An alternator stands on a mower's round deck and swings about an upright post to tension its belt. This part carries the post.

Datum: the alternator's axis at the deck's top face; x points away from the engine, y to the right.

- The post is 22.2 mm in diameter, centred at x 0, y -84, and reaches from 15 to 147 mm above the deck.
- The engine's crankshaft is at x -252.5. The deck is flat only within 287 mm of it.
- Deck holes for M8 bolts: x -48 and -24, y -80.
- The alternator's body is 120 mm across and starts 24 mm above the deck.
- Belt pull puts 200 N on the post's top, along x. In a bump the alternator adds 110 N downward, 84 mm to the right of the post.
- Engine vibration, rain. 100 a year.

The larger load runs along x, so the upright wall lies in that direction and takes it edgewise: 200 × 147 / 4,340 = 7 MPa. The alternator's weight, 97 mm from the wall, bends it the weak way, 110 × 97 / 279 = 38 MPa, which 4.76 mm S235 accepts. One bend makes wall and foot from a single laser-cut blank.

The wall's inner face touches the post's outer side at y -95.1, where the two are welded. It is 117 mm high, so the top 30 mm of the post stands free.

The foot turns inward, toward the alternator, and is 42 mm wide. It runs from x -60 to only x 14, because the deck's rounded edge begins just beyond; the outermost corner lies 285 mm from the crankshaft. That is also why both bolts are on the engine side of the post. A bolt head on the foot ends about 10 mm above the deck, well below the alternator.

The model, in FreeCAD:

```python
"""Alternator bracket."""

import FreeCAD as App
import Part
from FreeCAD import Vector

FLAT = 4.76
FLAT_BEND_R = 5
M8_HOLE = 9
BELT_CENTRES = 252.5
ALTERNATOR_EAR = 84
PILLAR_D = 22.225
BRACKET_FROM, BRACKET_TO, BRACKET_H, BRACKET_FOOT = -60, 14, 117, 42
BRACKET_OUT = -ALTERNATOR_EAR - PILLAR_D / 2 - FLAT
BRACKET_BOLTS = [(BELT_CENTRES + x, -80) for x in (-48, -24)]


def edges_along_x(shape, y, z):
    """The edges parallel to X that run through (y, z)."""
    return [e for e in shape.Edges
            if e.BoundBox.XLength > 1
            and abs(e.CenterOfMass.y - y) < 1e-4
            and abs(e.CenterOfMass.z - z) < 1e-4]


section = [
    (BRACKET_OUT, 0),
    (BRACKET_OUT + BRACKET_FOOT, 0),
    (BRACKET_OUT + BRACKET_FOOT, FLAT),
    (BRACKET_OUT + FLAT, FLAT),
    (BRACKET_OUT + FLAT, BRACKET_H),
    (BRACKET_OUT, BRACKET_H),
]
points = [Vector(BRACKET_FROM, y, z) for y, z in section]
outline = Part.makePolygon(points + points[:1])
bracket = Part.Face(outline).extrude(Vector(BRACKET_TO - BRACKET_FROM, 0, 0))

# The bend, inside and outside
bracket = bracket.makeFillet(FLAT_BEND_R, edges_along_x(bracket, BRACKET_OUT + FLAT, FLAT))
bracket = bracket.makeFillet(FLAT_BEND_R + FLAT, edges_along_x(bracket, BRACKET_OUT, 0))

# The two top corners
corners = [e for e in bracket.Edges
           if abs(e.CenterOfMass.z - BRACKET_H) < 1e-4 and abs(e.Length - FLAT) < 1e-4]
bracket = bracket.makeFillet(4, corners)

for x, y in BRACKET_BOLTS:
    hole = Part.makeCylinder(M8_HOLE / 2, FLAT + 2, Vector(x - BELT_CENTRES, y, -1))
    bracket = bracket.cut(hole)

result = bracket
Part.show(result)
```
